- A camera drone of 4 kg lands on four of these; 400 a year.
- Datum: the ground. The flat underside of a motor ring lies at 39 mm.
- One M3 screw, driven from below, holds the leg to the ring. It clamps through a metal sleeve pressed in from below: shank 5.5 mm diameter and 4 mm long, flange 8 mm diameter and 1.5 mm thick. The shank's end meets the ring.
- Beside two of the legs hangs a battery, its side 10.6 mm from the screw's axis. They must not touch.
- Load: a hard landing on one leg, taken as three times the drone's weight, 120 N.
- Floors, grass and gravel, in dry weather.

The sleeve settles the top of this leg. A web 4 mm thick matches its shank, so the screw clamps metal on metal and the flange holds the nylon. The seat is 5.42 mm, a light press for the 5.5 mm shank.

Below the web an 8.4 mm bore lets flange, screw and key in from the ground, and saves mass. The outside tapers from 12.5 mm at the ring to 11.5 mm at the foot. At its widest it stays 4 mm from the battery.

The foot's edge is rounded by 1 mm. That leaves a flat land of about 15 mm², the weakest place: 120 N gives some 8 MPa, which PA12 bears easily.

Powder printing needs no mould, which 400 a year would hardly repay, and it makes the stepped bore in one go, all but the seat's final size. Printing strays by some 0.2 mm, more than the 0.08 mm of the press, so the seat is printed at 5 mm and then reamed from the top to the 5.42 mm drawn.

The part in OpenSCAD (millimetres):

```openscad
// Leg.

$fn = 96;

leg_h = 39;
// at the ring and at the foot; two of the legs stand beside the battery
leg_d = 12.5;
leg_foot_d = 11.5;
foot_fillet = 1;
top_chamfer = 0.6;
clamp_d = 5.5;
clamp_web = 4;
clamp_flange_d = 8;
clamp_seat = clamp_d - 0.08;
clamp_room = clamp_flange_d + 0.4;
eps = 0.01;

// Tapered leg with a rounded foot and a chamfered top
module leg_body() {
    taper = atan((leg_d - leg_foot_d) / 2 / leg_h);
    fillet_x = leg_foot_d / 2 - foot_fillet * (1 - sin(taper)) / cos(taper);
    steps = 24;

    rotate_extrude()
        polygon(concat(
            [[0, 0]],
            [for (i = [0 : steps])
                let (a = -90 + (90 - taper) * i / steps)
                [fillet_x + foot_fillet * cos(a), foot_fillet * (1 + sin(a))]],
            [
                [leg_d / 2 - top_chamfer * sin(taper), leg_h - top_chamfer * cos(taper)],
                [leg_d / 2 - top_chamfer, leg_h],
                [0, leg_h]
            ]
        ));
}

module leg() {
    difference() {
        leg_body();
        translate([0, 0, -eps])
            cylinder(d = clamp_room, h = leg_h - clamp_web + eps);
        translate([0, 0, -2 * eps])
            cylinder(d = clamp_seat, h = leg_h + 4 * eps);
    }
}

leg();
```
